A pair of 6001 bearings, 28 mm across, sits in an aluminium carrier inside a robot's wrist, flush with the carrier's end face. Keep them from sliding out.

Sizes are from the bearings' axis, on that end face:
- The face is a 34 mm disc, crossed by a bar that runs from x = 0 to 10 and y = -33 to 33.
- Two 3.4 mm holes run through the carrier at x = 5, y = ±20.5. M3 screws come through them from the far side and stand out 4 mm.
- The shaft has a 16.5 mm collar and a 17 mm shim that turn in the middle. The bearings' inner rings are 17.1 mm across.
- A gear turns 9.6 mm beyond the face.
- The bevel gears push the bearings outward with up to 0.2 kN.
- Grease all round; 1,200 a year.

With 0.2 kN to hold, a flat plate is enough, and the screws come from behind, so the plate itself can be the nut. I cut it by laser from 3.04 mm DC01 and tap the two M3 holes in a jig. That is one screw diameter of thread, and there are no heads on the side where the gear turns.

The 23 mm hole covers the outer ring by 2.5 mm all round, and stays about 3 mm clear of the inner ring, collar and shim. The outline follows the carrier: a 34 mm disc with a 9 mm wide bar out to the screws, so nothing stands over the edge. Tumbling takes off the burrs, which must not get into the bearings, and zinc protects it until the grease is in.

The part in OpenSCAD (millimetres):

```openscad
// Bearing retainer.

$fn = 96;

eps = 0.01;

carrier_body = 34;
retainer_sheet = 3.04;
retainer_spots = [[5, -20.5], [5, 20.5]];
retainer_bore = 23;
lug_width = 9;
thread = 3;

module outline() {
    difference() {
        union() {
            circle(d = carrier_body);
            hull()
                for (spot = retainer_spots)
                    translate(spot) circle(d = lug_width);
        }
        circle(d = retainer_bore);
    }
}

module threads() {
    for (spot = retainer_spots)
        translate([spot[0], spot[1], -eps])
            cylinder(d = thread, h = retainer_sheet + 2 * eps);
}

module retainer() {
    difference() {
        linear_extrude(retainer_sheet) outline();
        threads();
    }
}

retainer();
```
